Behind the spinning drum of a combat robot, the electronics on the right-hand side need a screen against debris. Positions are in millimetres right of the centreline and back from the drum's axis. The drum's tooth sweeps a 29.3 mm radius, out to 32 right. A belt runs from 9 to 15 right, and can wander 0.6 further. The carrier's side wall stands at 56 right, with a lug behind the screen's line from 50.3 right, 27.6 back. Floor and lid are 26 mm apart. The floor takes M3 screws at (46, 29.5) and (23.2, 44), and the lid, which needs support there, one at (23.2, 44). A circuit board begins 34 back, from 35 right outward; nearer the centreline its edge slants to (27.6, 36.8), runs straight back to 48.6, and there steps in to 20 right. Yearly need: two.

The screen has to pass between a drum and a circuit board, so it is a thin bent wall. I print it in PA12, which needs no tool and won't shield a radio signal. The wall is 2.4 mm thick and the full 26 mm high. It starts 16 mm right of centre, which leaves the wandering belt 0.4 mm, and its front face lies 32.8 mm back, 3.5 mm behind the tooth's circle. From 29 mm outward it slants forward, clear of the board and still about 2 mm behind the tooth at 32 mm, to end in front of the carrier's lug, which backs it. At (23.2, 44) a 7.6 mm post runs from floor to lid, joined to the wall by a 2.4 mm web. It is bored 4 mm right through for a threaded insert at each end, so it ties the two covers together. A short boss, 6.5 mm high, takes the outer floor screw.

The model, in FreeCAD:

```python
"""Right guard.

x runs to the robot's left, so places right of the centreline are negative here; y runs back from the drum's axis,
and z = 0 lies midway between floor and lid.
"""

import FreeCAD as App
import Part
from FreeCAD import Vector

FRAME_T = 26
HALF_T = FRAME_T / 2
PLATE_T, PLATES_LEFT, PLATES_RIGHT = 8, 5, 2
DRUM_W = (PLATES_LEFT + PLATES_RIGHT + 1) * PLATE_T
GROOVE_X = -DRUM_W / 2 + (PLATES_RIGHT + 0.5) * PLATE_T
COVER_FRONT_Y = 32.5
BELT_GAP_W = 8
GUARD_POST = (-23.2, 44)
INSERT_BOSS_D = 7.6
INSERT_BOSS_H = 7.5
GUARD_T, GUARD_Y = 2.4, COVER_FRONT_Y + 0.3
GUARD_KNEE_X, GUARD_END = 29, (52.5, 23.7)
GUARD_FOOT, GUARD_INNER_FOOT = (46, 29.5), (26, 36.8)
GUARD_FEET = [GUARD_INNER_FOOT, GUARD_FOOT, (-GUARD_FOOT[0], GUARD_FOOT[1]), GUARD_POST]


def guard_wall(start_x, side):
    end_x, end_y = GUARD_END
    points = [Vector(side * x, y, -HALF_T) for x, y in [(start_x, GUARD_Y), (GUARD_KNEE_X, GUARD_Y), GUARD_END, (end_x, end_y + GUARD_T + 0.2),
                                                        (GUARD_KNEE_X + 0.4, GUARD_Y + GUARD_T), (start_x, GUARD_Y + GUARD_T)]][::side]
    return Part.Face(Part.makePolygon(points + points[:1]))


edge_x = GROOVE_X - BELT_GAP_W / 2
guard = guard_wall(-edge_x, -1).extrude(Vector(0, 0, FRAME_T))

# post between the covers
post_base = Vector(*GUARD_POST, -HALF_T)
post = Part.makeCylinder(INSERT_BOSS_D / 2, FRAME_T, post_base)
rib_l = GUARD_POST[1] - GUARD_Y - 1
rib = Part.makeBox(GUARD_T, rib_l, FRAME_T, post_base - Vector(GUARD_T / 2, rib_l, 0))

foot_base = Vector(*GUARD_FEET[2], -HALF_T)
foot = Part.makeCylinder(INSERT_BOSS_D / 2, INSERT_BOSS_H - 1, foot_base)
guard = guard.multiFuse([post, rib, foot]).removeSplitter()

guard = guard.cut(Part.makeCylinder(4 / 2, INSERT_BOSS_H - 1, foot_base))
guard = guard.cut(Part.makeCylinder(4 / 2, FRAME_T + 2, post_base - Vector(0, 0, 1)))

result = guard.removeSplitter()
Part.show(result)
```
